This is the carriage body of a linear actuator. It joins a payload to two ball races inside a slotted beam, and takes 2,629 N down, 1,517 N sideways and 667 N along.

Heights count from the races' tops, where it is clamped. The slot is 22 mm wide, its lips' undersides are at 2.7 and the beam's crown, 36 mm wide with slot edges bevelled 1.8 mm, at 6.7. The payload face is at 15.5, up to 55.6 mm wide, with four M6 on 57.15 x 45.24 mm and two 6 mm dowels midway along. A 34 mm steel sealing band passes through, lifted 6.5 mm off the crown over a 14 mm wide, 1.3 mm thick slide strip, under a 36.3 x 0.4 mm cover that stays below the payload face. Along the centre line, screws go down at ±9.5 (M4), ±20 (M5) and ±30 mm (M4), with a 6 mm thrust pin in the middle. Each end cap takes two M3 screws, 23.2 mm either side of the centre line and at 10.9. We build 400 a year in dusty shops.

Everything must pass through a 22 mm slot and then spread under a lifted band, which gives an I-shaped section. I extrude it in 6061-T6, saw it to 92.1 mm and mill only the footing, the band's way and the ends.

The stem is 20 mm wide, 1 mm clear each side. Its 34 mm footing sits on the races, 0.6 mm under the lips. Above the crown, with 0.5 mm of air, a bridge carries the two payload lands. Each side bends it by 1,315 N × 12.6 mm = 16.6 N m. I let its top follow the band's arch, which keeps 5.7 mm in the middle and about 4.2 mm on average over 72 mm. That gives 78 MPa. The sideways load, 759 N a side and 6.2 mm above the bridge's mid-depth, adds 4.7 N m on one side and makes it about 100 MPa, against a yield of about 276. R4 haunches ease the corner at the stem.

The slide strip lies in a groove over the stem, where the metal is deepest. The cover's ledge is 1.9 mm below the payload face. The thrust pin's hole is 5.98 mm, a press fit.

The model, in CadQuery:

```python
"""Carrier. Heights (_Z) count from a level 66.5 mm below the races' tops. The ramp is the slide strip."""

import cadquery as cq

REAM_STOCK = 0.2
REAM_SHORT = 0.6
PITCH = {3: 0.5, 4: 0.7, 5: 0.8, 6: 1.0}  # ISO metric coarse
CLEAR = {3: 3.4, 4: 4.5, 5: 5.5, 6: 6.6}
CBORE = {3: 6.2, 4: 7.6, 5: 10}
DOWEL_TIGHT = 0.02
TUBE_W = 55.6
CROWN_Z = 73.2
CROWN_W = 36
BALL_Z = 62
TRACK_H = 9
RACE_TOP_Z = BALL_Z + TRACK_H / 2
WEDGE_SCREW_X, WEDGE_SEAT_Z, BRACKET_SCREW_X, BRACKET_SEAT_Z = 9.5, 69, 20, 70.4
THRUST_PIN_D = 6
CARRIER_L, CARRIER_TOP_Z, LAND_EDGE_Z, WEB_Z = 92.1, 82, 72, 73.7
MOUNT_X, MOUNT_Y, PIN_D, PIN_DEPTH = 57.15, 45.24, 6.03, 6.4
RECESS_W = 36.8
COVER_Z = 80.1
CHANNEL_W, ARCH_L, STEM_END_Z, CHANNEL_R = 34.8, 72, 72, 1.6
STEM_W, FOOTING_W, FOOTING_Z = 20, 34, 68.6
HAUNCH_R = 4  # blends the stem into the bridge that carries the lands
CAP_SCREW_Y = 23.2
CAP_SCREW_Z = 77.4
CAP_THREAD = 8
BAND_RISE, BAND_RAMP, BAND_R = 6.5, 47, 30  # the band's way through the carrier
ARCH_R = (BAND_RAMP**2 + BAND_RISE**2) / (2 * BAND_RISE) - BAND_R
ARCH_Z = CROWN_Z + BAND_RISE - 0.05
RAMP_W = 14
RAMP_T = 1.3
RAMP_PROUD = 0.25
RAMP_PLAY = 0.2
BELT_PITCH = 5
GRIP_SCREW_X, GRIP_SEAT_Z = 6 * BELT_PITCH, 70.9  # the outer M4 screws, which hold the drive belt's clamp
SIDES = (-1, 1)

STEM_SCREWS = [(4, WEDGE_SCREW_X, WEDGE_SEAT_Z, CBORE[4]), (5, BRACKET_SCREW_X, BRACKET_SEAT_Z, CBORE[5]), (4, GRIP_SCREW_X, GRIP_SEAT_Z, 8)]
ARCH_CUTS = [(CHANNEL_W, RAMP_PROUD), (RAMP_W + RAMP_PLAY, RAMP_T)]  # width, and depth under the ramp's face


def symmetric(half):
    """An outline from its right half."""
    return half + [(-a, b) for a, b in reversed(half) if a]


def at_stem(edge, z):
    """Whether a lengthwise edge is a corner of the stem at height z."""
    c = edge.Center()
    return abs(abs(c.y) - STEM_W / 2) < 0.01 and abs(c.z - z) < 0.01


side = TUBE_W / 2
carrier = (
    cq.Workplane("YZ")
    .polyline(symmetric([(FOOTING_W / 2, RACE_TOP_Z), (FOOTING_W / 2, FOOTING_Z), (STEM_W / 2, FOOTING_Z), (STEM_W / 2, WEB_Z),
                         (CROWN_W / 2, WEB_Z), (side, LAND_EDGE_Z), (side, CARRIER_TOP_Z), (RECESS_W / 2, CARRIER_TOP_Z),
                         (RECESS_W / 2, COVER_Z)]))
    .close()
    .extrude(CARRIER_L / 2, both=True)
)
carrier = carrier.edges("|X").filter(lambda e: abs(e.Center().y) > side - 0.01 or at_stem(e, FOOTING_Z)).fillet(0.5)
carrier = carrier.edges("|X").filter(lambda e: at_stem(e, WEB_Z)).fillet(HAUNCH_R)

depth = CARRIER_TOP_Z - STEM_END_Z
for width, under in ARCH_CUTS:  # the band's way over the arch, and the ramp's groove in it
    arch = cq.Workplane("XZ", origin=(0, 0, ARCH_Z - ARCH_R)).circle(ARCH_R - under).extrude(width, both=True)
    carrier = carrier.cut(
        cq.Workplane("XY", origin=(0, 0, STEM_END_Z))
        .box(CARRIER_L, width, depth, centered=(True, True, False))
        .cut(arch)
    )

for s in SIDES:
    carrier = carrier.cut(
        cq.Workplane("XY", origin=(s * ARCH_L, 0, STEM_END_Z))
        .box(ARCH_L, CHANNEL_W, depth, centered=(True, True, False))
        .edges("|Z")
        .fillet(CHANNEL_R)
    )

carrier = (
    carrier.copyWorkplane(cq.Workplane("XY", origin=(0, 0, CARRIER_TOP_Z)))
    .rarray(MOUNT_X, MOUNT_Y, 2, 2)
    .hole(6, CARRIER_TOP_Z - LAND_EDGE_Z)
    # blind dowel holes, drilled a little deeper than they are reamed
    .pushPoints([(0, s * MOUNT_Y / 2) for s in SIDES])
    .cboreHole(round(PIN_D - REAM_STOCK, 1), PIN_D, PIN_DEPTH, PIN_DEPTH + REAM_SHORT)
    .pushPoints([(0, 0)])
    .hole(THRUST_PIN_D - DOWEL_TIGHT, CARRIER_TOP_Z - RACE_TOP_Z)
)
for d, x, seat, head in STEM_SCREWS:
    carrier = (
        carrier.copyWorkplane(cq.Workplane("XY", origin=(0, 0, CARRIER_TOP_Z)))
        .pushPoints([(s * x, 0) for s in SIDES])
        .cboreHole(CLEAR[d], head, CARRIER_TOP_Z - seat, CARRIER_TOP_Z - RACE_TOP_Z)
    )

# blind threads, drilled three pitches deeper
for s in SIDES:
    end = cq.Plane(origin=(s * CARRIER_L / 2, 0, CAP_SCREW_Z), xDir=(0, 1, 0), normal=(s, 0, 0))
    carrier = (
        carrier.copyWorkplane(cq.Workplane(end))
        .pushPoints([(k * CAP_SCREW_Y, 0) for k in SIDES])
        .cboreHole(3 - PITCH[3], 3, CAP_THREAD, CAP_THREAD + 3 * PITCH[3])
    )

result = carrier
```
